Where a thin steel sealing band, 24 mm wide, leaves the moving table of a slider, this piece covers it and lays it back on the body; there is one at each end of the table, so 10,000 a year. Heights are from the slider's base: the table's end is a plate 50 wide from 39.5 to 48, with M2.5 threads 5 deep at 43.75, 17 to each side, and a band channel 25 wide under a cover whose underside is at 46.5. The band slopes down at 22° and bends, on a 25 mm radius about a corner 14 mm from the table, to lie at 38, where magnets in the body hold it. Only 20 mm is free ahead of the table at the end of travel, a workpiece on the table may overhang, and the screws must be reached from the front, in light dust.

The band slides past at full speed, so I want a slippery resin: acetal, moulded, with walls of about 1.5 mm cored from below. The nose, and the wall between the band's channel and each screw, stay about 3 mm thick; they set the cooling time and may sink a little. The piece is 19 mm long. Its top stays at 47.7, which is 0.3 below the table's, so an overhanging workpiece never rests on it, and a ramp 25 mm wide falls from it at 12° toward the nose.

Inside, the nose carries a shoe with three ribs and a cross wall. Its underside follows the band's curve 0.3 mm above it, so a band that lifts is pressed back down.

Moulding draft would tilt the piece on the table, so round each screw there is a seat without draft. The screws run through from the nose with 16 mm of grip, which leaves 4 mm of an M2.5 x 20 in the thread, and their heads sink into 5.4 mm recesses. One slide in the mould forms both holes.

A tongue, 1.5 long and 1.15 thick, enters the channel under the cover and closes the joint to dust.

CAD program (CadQuery, mm):

```python
"""Band holder. x = 0 lies on the table's end. The ribbed shoe in its nose lays the band back onto the magnets."""

from math import cos, radians, sin, tan
import cadquery as cq

table_length, table_width, table_top, table_under = 64, 50, 48, 39.5
channel_width = 25
cover_seat = 1.5
band_width, band_thick, band_z = 24, 0.1, 38  # hard-rolled, and so magnetic; 390 MPa in its tightest curve
band_foot, band_angle = 46, 22  # its rise through the table
band_foot_r = 25
holder_length, holder_nose_width, holder_sweep, holder_wall, holder_blend = 19, 28, 1.8, 1.5, 1
ramp_start, ramp_width, ramp_angle, ramp_flare = 2, 25, 12, 25
holder_screw_y, holder_recess_d = 17, 5.4
holder_grip = 16
holder_sunk = 0.3  # under the table's top, which alone carries the workpiece
holder_top = table_top - holder_sunk
tongue_length, tongue_thick, tongue_play = 1.5, 1.15, 0.15  # it enters the band's channel, under the cover
tongue_z = table_top - cover_seat - tongue_play - tongue_thick
shoe_ribs, shoe_start, shoe_wiper, shoe_gap = (-8, 0, 8), 12, (16.2, 17.2), 0.3
outer_draft = 1
floor_r = 0.6
clearance = {2.5: 2.9, 3: 3.4}
lead_in = 0.3


def across(points, half):
    """A prism through (x, z), from y = -half to half."""
    return cq.Workplane("XZ", origin=(0, half, 0)).polyline(points).close().extrude(2 * half)


def above_ramp(drop=0):
    """All that lies above the ramp, or above a plane that runs drop below it."""
    z, slope = holder_top - drop, tan(radians(ramp_angle))
    return across([(ramp_start - 20, z + 20 * slope), (ramp_start + 40, z - 40 * slope), (ramp_start + 40, z + 40), (ramp_start - 20, z + 40)], table_width)


def holder_channel():
    """The band's way through a holder, open toward the table, where it passes under the tongue."""
    half, roof = channel_width / 2, holder_top - holder_wall
    depth = roof - table_under
    lean = depth * tan(radians(outer_draft))
    channel = (
        cq.Workplane("XY", origin=(0, 0, table_under))
        .center((shoe_wiper[0] - 2) / 2, 0)
        .rect(shoe_wiper[0] + 2, 2 * half)
        .extrude(depth, taper=outer_draft)
    )
    # The ribs widen toward the roof
    rib_end = shoe_wiper[1] + 1
    ribs = (
        cq.Workplane("XY", origin=(0, 0, roof))
        .pushPoints([((shoe_start + rib_end) / 2, y) for y in shoe_ribs])
        .rect(rib_end - shoe_start + 2 * lean, 1 + 2 * lean)
        .extrude(-depth, taper=outer_draft)
    )
    tongue_root = (
        across([(-3, tongue_z), (holder_wall - 0.5, tongue_z), (holder_wall, roof + 1), (-3, roof + 1)], half)
        .edges(cq.selectors.NearestToPointSelector((holder_wall - 0.5, 0, tongue_z)))
        .fillet(0.5)
    )
    return channel.cut(ribs).cut(above_ramp(holder_wall)).cut(tongue_root)


def holder_pin(reach):
    """A screw hole with its recess, from the holder's back to x = reach."""
    r, recess, slope = clearance[2.5] / 2, holder_recess_d / 2, tan(radians(0.5))
    return (
        cq.Workplane("XY")
        .polyline([(0, 0), (0, r - holder_grip * slope), (holder_grip, r), (holder_grip, recess), (reach, recess + (reach - holder_grip) * slope), (reach, 0)])
        .close()
        .revolve(360, (0, 0), (1, 0))
    )


side, nose, high = table_width / 2, holder_nose_width / 2, holder_top - table_under
corner, wall, boss = holder_length - holder_sweep, holder_wall, clearance[2.5] / 2 + holder_wall
lean = high * tan(radians(outer_draft))
blank = across([(0, table_under), (holder_length, table_under), (holder_length - lean, holder_top), (lean, holder_top)], side + 1)

cheek_outline = (
    cq.Sketch()
    .polygon([(0, 0), (holder_length + holder_sweep * nose / (side - nose), 0), (corner, side), (0, side), (0, 0)])
    .vertices(">XY")
    .fillet(2)
)
ramp, flare = radians(ramp_angle), radians(ramp_flare)
flare_plane = cq.Plane(
    origin=(ramp_start, ramp_width / 2, holder_top),
    xDir=(cos(ramp), 0, -sin(ramp)),
    normal=(-sin(ramp) * sin(flare), cos(flare), -cos(ramp) * sin(flare)),
)
cheek = (
    cq.Workplane("XY", origin=(0, 0, table_under))
    .placeSketch(cheek_outline)
    .extrude(high, taper=outer_draft)
    .cut(cq.Workplane(flare_plane).rect(100, 100).extrude(-50))
    .faces(">Z")
    .edges("not <X")
    .fillet(holder_blend)
    .intersect(blank)
)

holder = (
    blank.intersect(cq.Workplane("XY", origin=(0, 0, table_top)).box(3 * holder_length, holder_nose_width - 0.6, 3 * high))
    .cut(above_ramp())
    .faces(">X")
    .edges(">Z")
    .fillet(holder_blend)
    .union(cheek)
    .union(cheek.mirror("XZ"))
)

# A seat without draft round each screw sets the holder square on the table's end
for s in (1, -1):
    seat = cq.Workplane("XY", origin=(0, s * holder_screw_y, table_under)).box(wall, 2 * boss, high, centered=(False, True, False))
    holder = holder.union(seat)
holder = holder.cut(holder_channel())

# Cored from below: deep beside each screw's boss, and shallow under it
for s in (1, -1):
    for inner, outer, depth in ((holder_screw_y + boss, side - wall, high - wall), (nose, holder_screw_y + boss + 2, (table_top - table_under) / 2 - boss)):
        pocket = (
            cq.Workplane("XY", origin=(holder_grip / 2, s * (inner + outer) / 2, table_under))
            .placeSketch(cq.Sketch().rect(holder_grip - 2 * wall, outer - inner).vertices().fillet(1))
            .extrude(depth, taper=outer_draft)
            .faces(">Z")
            .edges()
            .fillet(floor_r)
        )
        holder = holder.cut(pocket)

# The shoe follows the curve at the band's foot
shoe_width = band_width - 0.4
foot_curve = (
    cq.Workplane("XZ", origin=(0, band_width / 2 + 0.1, 0))
    .moveTo(band_foot - table_length / 2 + band_foot_r * tan(radians(band_angle / 2)), band_z + band_foot_r)
    .circle(band_foot_r - band_thick - shoe_gap)
    .extrude(band_width + 0.2)
)
shoe = (
    cq.Workplane("XY", origin=(0, 0, table_under))
    .pushPoints([(sum(shoe_wiper) / 2, 0)])
    .rect(shoe_wiper[1] - shoe_wiper[0], shoe_width)
    .extrude(band_z - table_under)
    .pushPoints([((shoe_start + shoe_wiper[1]) / 2, y) for y in shoe_ribs])
    .rect(shoe_wiper[1] - shoe_start, 1)
    .extrude(band_z - table_under)
    .intersect(foot_curve)
)
holder = holder.union(shoe)

tongue = (
    cq.Workplane("XY", origin=(-tongue_length, 0, tongue_z))
    .box(tongue_length + 0.5, channel_width - 2 * tongue_play, tongue_thick, centered=(False, True, False))
    .edges("|Z and <X")
    .chamfer(lead_in)
)
holder = holder.union(tongue)

for s in (1, -1):
    holder = holder.cut(holder_pin(holder_length).translate((0, s * holder_screw_y, (table_top + table_under) / 2)))

result = holder
```
